Turning at up to 150 rpm, this screw drives the pusher of a benchtop syringe pump at 130 mm/min or more, in steps of at most 0.1 µm from 15,360 motor steps a turn, and must hold still unpowered. From the inner face of its 626 bearing (6 x 19 x 6, towards minus) as zero, an M6 x 0.75 lock nut 3 mm thick follows the bearing, a 5 mm bore pulley lies from -9.2 to -25.2 with its set screw at -22, and a fixed bush of 6.03 mm bore runs from 156 to 164. A half nut 15.7 mm long, its middle travelling from 12.5 to 137, is kept in mesh by an 8 N spring and some 25 N of friction; the screw passes a 10.5 mm hole, pushes with 170 N, at worst 300, and may get splashed.

Speed and step bracket the lead: at least 0.87 mm for 130 mm/min, at most 1.54 for 0.1 µm. I take 24 threads an inch, 1.058 mm, which gives 159 mm/min and 0.069 µm. The lead angle of 2.2 degrees locks itself.

A half nut can be thrown out by sloping flanks. At 30 degrees, 170 N lifts it with 98 N; at 7 degrees with 21 N, which spring and friction hold. At the worst 300 N the lift is 37 N, but friction grows with the push, to some 44 N, and still holds. So the thread is a modified square, 0.8 mm deep. Bevels of 45 degrees beside a 0.2 mm crest help the nut drop in.

The screw is turned from 303 stainless against splashes. The crests measure 9.5 mm, 0.5 clear of the hole all round. A 9 mm shoulder passes the thrust to the bearing's inner ring. Necks of 7.7 mm, below the 7.9 mm root, let the threading tool run out. The groove starts in the neck, its middle 1.1 mm from the shoulder; one turn earlier, it would nick the shoulder's thread side by up to 0.24 mm. The far journal, 5.98 mm, slides in its bush, so heat cannot strain the screw. A flat 0.5 mm deep takes the pulley's set screw.

The model, in CadQuery:

```python
"""Lead screw. Along Z; the bearing's inner face, the brief's zero, lies at z = -82. The middle of the thread's root passes +X at every whole lead from z = 0."""

import math
import cadquery as cq

END_X = -83
HOLDER_X = 74
SCREW_BUSH = (6.03, 10, 8)
SLIP = 0.01
EDGE_BREAK = 0.2  # on cut edges that a hand meets
SCREW_D = 9.5
LEAD = 25.4 / 24
THREAD_DEPTH = 0.8
THREAD_ROOT = 0.48
THREAD_CREST = 0.2
FLANK, CREST_BEVEL = 7, 45  # the steep flank lifts the half nut less than friction holds it; the bevels blunt the crest and lead the nut into mesh
THREAD_X, NECK_D, SHOULDER = (-77.4, 71.5), 7.7, (9, 1.5)
BEARING = (6, 19, 6)
BEARING_PROUD = 1
LOCK_NUT_T = 3
SHAFT_D, FLAT, FLAT_L = 5, 0.5, 8
SHOULDER_X = END_X + BEARING_PROUD
LOCK_NUT_X = SHOULDER_X - BEARING[2]
SEAT_X = LOCK_NUT_X - LOCK_NUT_T - 0.2
SCREW_X = (-107, HOLDER_X + SCREW_BUSH[2] - 0.5)
JOURNAL_X = HOLDER_X - 0.3


def tan(degrees):
    return math.tan(math.radians(degrees))


def thread_form():
    """One wall of the groove (along the axis from the root's middle, above the root): the root's corner, the bevel's foot and the crest's edge."""
    half, mouth = THREAD_ROOT / 2, (LEAD - THREAD_CREST) / 2
    foot = (half - mouth + THREAD_DEPTH * tan(CREST_BEVEL)) / (tan(CREST_BEVEL) - tan(FLANK))
    return [(half, 0), (half + foot * tan(FLANK), foot), (mouth, THREAD_DEPTH)]


def thread_turn(r_floor, way):
    """One right-hand turn of the thread's groove about Z; way is 1 in the screw and -1 in the nut."""
    root, foot, (mouth, top) = thread_form()
    wall = [root, foot, (mouth + 0.03 * tan(CREST_BEVEL), top + 0.03)]
    points = [(r_floor + way * up, side * way * along) for side in (-1, 1) for along, up in wall[::-side]]
    helix = cq.Wire.makeHelix(LEAD, LEAD, r_floor)
    return cq.Workplane("XZ").polyline(points).close().sweep(helix, isFrenet=True)


def screw_profile():
    """The blank's half section (r, z) from the pulley's end to the far journal."""
    seat, journal, neck, crest = (SHAFT_D - SLIP) / 2, BEARING[0] / 2, NECK_D / 2, SCREW_D / 2
    tail, run, shoulder, relief = journal - SLIP, crest - neck, SHOULDER[0] / 2, SHOULDER_X + SHOULDER[1]
    return [(seat - 0.4, SCREW_X[0]), (seat, SCREW_X[0] + 0.4), (seat, SEAT_X), (journal, SEAT_X + journal - seat), (journal, SHOULDER_X),
            (shoulder - EDGE_BREAK, SHOULDER_X), (shoulder, SHOULDER_X + EDGE_BREAK), (shoulder, relief - EDGE_BREAK), (shoulder - EDGE_BREAK, relief), (neck, relief),
            (neck, THREAD_X[0] - run), (crest, THREAD_X[0]), (crest, THREAD_X[1] - run), (neck, THREAD_X[1]),
            (neck, JOURNAL_X - EDGE_BREAK), (neck - EDGE_BREAK, JOURNAL_X), (tail, JOURNAL_X), (tail, SCREW_X[1] - 0.4), (tail - 0.4, SCREW_X[1])]


screw = (
    cq.Workplane("YZ")
    .polyline([(0, SCREW_X[0]), *screw_profile(), (0, SCREW_X[1])])
    .close()
    .revolve(360, (0, 0, 0), (0, 1, 0))
)

# flat for the pulley's set screw
flat = cq.Workplane("XY", origin=(SHAFT_D / 2 - FLAT, 0, SCREW_X[0] - 1)).box(2, SHAFT_D, FLAT_L + 1, centered=(False, True, False))
screw = screw.cut(flat)

# from the neck, clear of the shoulder
turn = thread_turn(SCREW_D / 2 - THREAD_DEPTH, 1).solids().val()
turns = [turn.moved(cq.Location((0, 0, k * LEAD))) for k in range(math.floor(THREAD_X[0] / LEAD) - 1, math.ceil(THREAD_X[1] / LEAD))]

# every other turn at a time, so that the turns of one cut stay clear of each other
threaded = screw.val().cut(*turns[::2], tol=1e-4).cut(*turns[1::2], tol=1e-4)

result = cq.Workplane(obj=threaded)
```
